The cutting hand of a harvesting robot is built on a U-shaped aluminium frame, 117 mm long, 70 mm wide and 36 mm thick, open on both flat sides. An electric actuator sits inside. We need the part that closes one of these sides against sap and leaves, and comes off when the actuator is serviced.

From the frame's corner at the wrist end, M3 threads lie 14 and 101 mm along, and 3 and 67 mm across. They are in the middle of the frame's 6 mm legs. At the far end a cross plate stands 4 mm proud of the frame's side, and at the wrist end a round flange stands 2 mm proud, so the part must lie between 0 and 117 mm. Against one long edge, a camera bracket stands 4 mm proud from 60 to 92 mm.

There is no load beyond brushing against plants. Every gram counts at the end of the arm. The hand is dipped near disinfectant and wiped daily. 100 a year.

Nothing here calls for a bend or a rib, so it is a flat plate, 116.5 x 70 mm, laser-cut. It follows the frame's outline, less 0.25 mm at each end: at the full 117 mm it would have no play between the flange and the cross plate, and one cut 0.1 mm too long wouldn't lie flat. Beside the bracket, the 0.2 mm of play round the screws lets it keep clear. The same play lets it be pushed towards the cross plate as it is screwed down, which narrows the gap into the frame there to about 0.05 mm.

Aluminium 5052 at 2 mm weighs about 43.5 g. It is stiff enough over the open span, since only leaves touch it. Anodising protects it from sap and wiping. At 2 mm it also stays below the cross plate's 4 mm, so its end edge is covered and doesn't catch on stems.

Four 3.4 mm holes match the frame's threads. Their centres are only 3 mm from the long edges, because the legs are 6 mm wide. This leaves 1.3 mm of metal outside each hole. That is little, but the screws only clamp, and a 5.7 mm button head still lies within the edge.

The corners are rounded to 2 mm, and tumbling breaks the edges for the hands that wipe it.

The model, in CadQuery:

```python
"""Hand side. x runs from the frame's wrist end, y and z from the middle of the wrist's flange: the frame's corner is at y = -26, and its open side at z = 18."""

import cadquery as cq

CLEARANCE = {2: 2.4, 2.5: 2.9, 3: 3.4, 4: 4.5, 5: 5.5, 6: 6.6, 8: 9, 10: 11}  # ISO 273 medium

HAND_Y = (-26, 44)
HAND_HALF = 18
HAND_LENGTH = 117
HAND_LEG = 6
HAND_SKIN = 2
END_PLAY = 0.25  # at each end, to the wrist's flange and to the cross plate
LEG_MIDDLES = (HAND_Y[0] + HAND_LEG / 2, HAND_Y[1] - HAND_LEG / 2)
HAND_SIDE_BOLTS = [(x, y) for x in (14, HAND_LENGTH - 16) for y in LEG_MIDDLES]

side = (
    cq.Workplane("XY", origin=(0, 0, HAND_HALF))
    .center(HAND_LENGTH / 2, sum(HAND_Y) / 2)
    .rect(HAND_LENGTH - 2 * END_PLAY, HAND_Y[1] - HAND_Y[0])
    .extrude(HAND_SKIN)
    .edges("|Z")
    .fillet(2)
    .faces(">Z")
    .workplane(origin=(0, 0, 0))
    .pushPoints(HAND_SIDE_BOLTS)
    .hole(CLEARANCE[3])
)

result = side
```
